When a toy robot's jaws shut or its base meets a stop, one gear inside the gearbox must slip. This part is the driven side of that slipping gear.

- It turns on a fixed 1.5 mm steel pin.
- A nylon wheel with a 5.1 mm bore and a 0.9 mm web runs on it and rubs against it. A curved spring, 11 mm outside and 5.2 mm inside, presses the wheel with 3 N at 0.5 mm height.
- A cap closes the pack. Its 3.38 mm stem, 1.3 mm long, must be held without other fasteners, and its seated flange sets the spring's height.
- Slip is wanted at about 6 mN m, with a friction of 0.25.
- From the cap's seat, the next wheel occupies 2.5 to 3.8 mm. It has 31 teeth of module 0.5, profile shift −0.55, at 9.69 mm centre distance.
- The ratio at that mesh is 31 to 8.
- The clutch runs dry; 40,000 pieces a year.

Three jobs share one axis: a hub for the wheel, a friction face and a pinion. I mould them as one acetal piece, which runs well on the steel pin and against the nylon wheel.

The hub is 5 mm across and 1.4 mm long. That length is the wheel's 0.9 mm web plus the spring's 0.5 mm, so once the cap seats on the hub's end the spring height is right without adjustment. The cap's stem presses into a 3.3 mm bore with 0.08 mm of grip.

The flange is 11 mm across, as wide as the spring. Two rubbing faces at a mean radius of 4.05 mm give 2 × 0.25 × 3 N × 4.05 mm = 6.1 mN m. It is 0.8 mm thick and leaves 0.3 mm to the next wheel.

Eight teeth would be undercut at standard proportions, so they are shifted outwards by 0.55 modules. They are 1.8 mm wide and cover the 1.3 mm wheel with some room for end play.

CAD program (CadQuery, mm):

```python
"""Safety pinion. z = 0 is the back of the cap, whose 0.8 mm flange seats on the hub's end at z = 0.8; the teeth point to +z."""

import math
import cadquery as cq

ROOT_R = 0.45  # in modules: the fillet at a tooth's root
BOX_MODULE = 0.5
BOX_PINION = 8
BOX_SHIFT = 0.55
WHEEL_W = 1.3
PINION_W = 3.5
WEB_T = 0.9
SAFETY_D = 11
SAFETY_FLANGE = 0.8
SAFETY_HUB = 5
SAFETY_STEM = 3.3
BOW_H = 0.5
AXLE_D = 1.5


def polar(radius, angle):
    return radius * math.cos(math.radians(angle)), radius * math.sin(math.radians(angle))


COMPOUND_L = WHEEL_W + PINION_W


def teeth(module, count, shift, width):
    """A 20 degree involute spur pinion with a tooth on the x axis. The shifted teeth have filleted roots."""
    pressure, pitch = math.radians(20), module * count / 2
    base, root = pitch * math.cos(pressure), pitch - module * (1.25 - shift)
    tip = pitch + module * (shift + 0.8)

    def half(radius):
        roll = math.acos(min(base / radius, 1))
        return math.degrees((math.pi / 2 + 2 * shift * math.tan(pressure) - 0.08) / count + math.tan(pressure) - pressure - math.tan(roll) + roll)

    foot = half(base)
    middle = 0.6 * base + 0.4 * tip
    profile = cq.Workplane("XY").moveTo(*polar(root, -foot))
    for k in range(count):
        angle = 360 * k / count
        if k > 0:
            profile = profile.lineTo(*polar(root, angle - foot))
        profile = (
            profile.lineTo(*polar(base, angle - foot))
            .threePointArc(polar(middle, angle - half(middle)), polar(tip, angle - half(tip)))
            .lineTo(*polar(tip, angle + half(tip)))
            .threePointArc(polar(middle, angle + half(middle)), polar(base, angle + foot))
            .lineTo(*polar(root, angle + foot))
        )
    return (
        profile.close()
        .extrude(width)
        .edges("|Z")
        .filter(lambda e: math.isclose(math.hypot(e.Center().x, e.Center().y), root, abs_tol=1e-5))
        .fillet(min(ROOT_R * module, base - root))
    )


SAFETY_FACE = SAFETY_FLANGE + BOW_H + WEB_T
TEETH_Z = SAFETY_FACE + SAFETY_FLANGE

hub = (
    cq.Workplane("XY", origin=(0, 0, SAFETY_FLANGE))
    .circle(SAFETY_HUB / 2)
    .circle(SAFETY_STEM / 2)
    .extrude(SAFETY_FACE - SAFETY_FLANGE)
)
flange = cq.Workplane("XY", origin=(0, 0, SAFETY_FACE)).circle(SAFETY_D / 2).extrude(SAFETY_FLANGE)
pinion = teeth(BOX_MODULE, BOX_PINION, BOX_SHIFT, COMPOUND_L - TEETH_Z).translate((0, 0, TEETH_Z))
bore = cq.Workplane("XY").circle((AXLE_D + 0.1) / 2).extrude(COMPOUND_L)

result = flange.union(hub).union(pinion).cut(bore)
```
